A laboratory freezer is locked by a cam that turns down into the door's top edge. This part lines the opening there. Sizes in mm, from the lock's axis, the door's front face and its top edge.
- Cam: 2 thick, 16 wide, corners R3, reaching 35 from an axis 30 above the top edge. Its mid-plane lies 15.7 behind the front face. It turns 90°, from pointing left to pointing down.
- Door skin: 0.76 steel with a cut-out of 39.2 × 9.2, centred 6 left of the axis and 15.2 behind the front face.
- The fascia passes 8 above the top edge.
- The door is filled with rising foam after this part is in place; none may enter the cam's space.
- Someone pulling the locked door with 200 N at the handle loads the cam with 200 × 563 / 313 = 360 N.
- Room air, ethanol wipes. 2,000 a year.

A closed cup keeps the foam out and gives the cam a smooth place to land. Acetal slides well against a metal cam, and a part this small needs only a small injection mould.

The slot is 36 × 6 at its mouth. It is much longer than the cam is wide because the cam swings in from the left: its corner passes about 3 mm from the slot's end. The floor lies 7.5 below the door's edge and the cam reaches 5.4 at most, so 2 mm stay free. Across the slot there is 1.5 mm behind the cam and 2.5 in front.

A pull of 360 N on about 16 × 6 mm of wall gives 4 MPa, and the steel edge of the cut-out backs the wall there. A rim 3 wide and 1.2 thick covers that cut edge and stops the cup from being pushed in. It does not stop the rising foam from pushing the cup out: at 0.1 MPa, 39 × 9 mm of cup takes 35 N. The foaming fixture must bear on the rim until the foam has set. Walls are an even 1.5 with 1° of draft, and the corners are rounded.

The model, in CadQuery:

```python
"""Lock keeper. The origin is the middle of the door skin's cut-out, level with the door's top edge; x runs along the slot, z is up."""

import cadquery as cq

KEEPER, KEEPER_WALL, KEEPER_R, KEEPER_RIM, KEEPER_RIM_T = (39, 9, 9), 1.5, 0.8, 3, 1.2


def keeper_cup(wall=0, top=0):
    """The keeper's round-cornered cup as a solid: its outside, or the room inside its wall."""
    w, d, deep = KEEPER
    return (
        cq.Workplane("YX", origin=(0, 0, top))
        .rect(d - 2 * wall, w - 2 * wall)
        .extrude(deep + top - wall, taper=1)
        .edges("not >Z")
        .fillet(KEEPER_R + KEEPER_WALL - wall)
    )


w, d, _ = KEEPER
rim = cq.Sketch().rect(w + 2 * KEEPER_RIM, d + 2 * KEEPER_RIM).vertices().fillet(2)
keeper = (
    cq.Workplane("XY")
    .placeSketch(rim)
    .extrude(KEEPER_RIM_T, taper=3)
    .union(keeper_cup())
    .cut(keeper_cup(KEEPER_WALL, KEEPER_RIM_T))
)

result = keeper
```
